- Holds a pipe bracket up against the underside of a spray boom's beam.
- Datum: the beam's axis. The beam is a 50 mm square tube on edge, with 4 mm corner radii.
- The bracket below is 40 mm wide along the beam and takes the two lower faces in a vee.
- Two upright M6 bolts pass 47 mm before and behind the axis. Round each stands a spacer tube whose top is 4.7 mm above the axis.
- Load when the boom is held by the middle of its pipes: 185 N on one upper face, shock included, which lifts one bolt by up to the same amount. A wing caught at its tip can load it more; that case is to be tested.
- It must not work loose as the boom starts and stops.
- Wet with feed solution.
- 600 a year.

The strap lies over the beam like a roof and ends in two flat lips for the bolts. It is 2 mm 304 sheet, 40 mm wide like the bracket and 114 mm from lip to lip, laser-cut and bent three times.

The weakest place is the bend between roof and lip, 17 mm inside the bolt. 185 N × 17 mm = 3,150 N mm on a 40 × 2 mm section is 118 MPa. The preload asks more. With the lip bending over 17 mm and the roof over about 40 mm, the bend reaches the 210 MPa at which 304 yields once the lip is drawn down by some 0.3 mm, and tightening draws it down by 1.3 mm. So the strap takes a set of about 1 mm when it is tightened. It still presses with about 210 MPa × 26.7 mm³ / 17 mm = 330 N a bolt; the 185 N are less than that, so they mainly relieve the bracket's vee and add little in the strap.

The lips' undersides lie 6 mm above the axis, 1.3 mm over the spacers. Tightening closes that gap: the strap is sprung on to the beam, while the bolt is tight on a solid spacer and stays tight.

The gap is sized for a small beam. Welded square tube can be 0.5 mm under size, which lowers the roof by 0.5 × √2 = 0.7 mm. A gap of only 0.3 mm fails there: the lips sit on the spacers with the strap still 0.4 mm above the beam, and the bracket is loose. Of 1.3 mm, 0.6 mm is left on the smallest beam, which is still enough to bring the bend to its yield and so to press with the same 330 N; on larger ones the strap takes more set, which 304 bears.

At the ridge the inside bend radius is 2 mm against the beam's 4 mm, so the strap bears on the flat faces and not on the corner. The bolt holes are 6.6 mm, and the lips' corners are rounded by 5 mm.

The model, in CadQuery:

```python
"""Bracket strap."""

import math
import cadquery as cq

BEAM = 50
SHEET = 2
RIDGE = BEAM / math.sqrt(2)  # from the beam's axis to where its faces would meet
CLEAR = {4: 4.5, 6: 6.6, 8: 9, 10: 11, 12: 13.5}  # clearance holes
BRACKET_WIDTH = 40
BRACKET_BOLT_Y = 47
STRAP_LIP_Z = 6  # 1.3 over the spacers; a beam 0.5 under size takes 0.7 of it
STRAP_LIP_Y = 57


def make_bracket_strap():
    """Lies on the beam's upper faces; two bolts draw the pipe bracket up to it."""
    peak, lip = RIDGE + SHEET * math.sqrt(2), STRAP_LIP_Z + SHEET  # of the upper side
    under, over = RIDGE - STRAP_LIP_Z, peak - lip  # where the lips bend up, below and above
    strap = (
        cq.Workplane("YZ")
        .polyline([
            (-STRAP_LIP_Y, STRAP_LIP_Z), (-under, STRAP_LIP_Z), (0, RIDGE), (under, STRAP_LIP_Z), (STRAP_LIP_Y, STRAP_LIP_Z),
            (STRAP_LIP_Y, lip), (over, lip), (0, peak), (-over, lip), (-STRAP_LIP_Y, lip),
        ])
        .close()
        .extrude(BRACKET_WIDTH / 2, both=True)
    )

    # the inside radius of a bend is one thickness
    inside = [(0, RIDGE), (-over, lip), (over, lip)]
    outside = [(0, peak), (-under, STRAP_LIP_Z), (under, STRAP_LIP_Z)]
    for corners, radius in ((inside, SHEET), (outside, 2 * SHEET)):
        for y, z in corners:
            strap = strap.edges(cq.selectors.NearestToPointSelector((0, y, z))).fillet(radius)

    strap = strap.edges("|Z").fillet(5)
    bolts = (
        cq.Workplane("XY")
        .pushPoints([(0, -BRACKET_BOLT_Y), (0, BRACKET_BOLT_Y)])
        .circle(CLEAR[6] / 2)
        .extrude(2 * RIDGE)
    )
    return strap.cut(bolts)


result = make_bracket_strap()
```
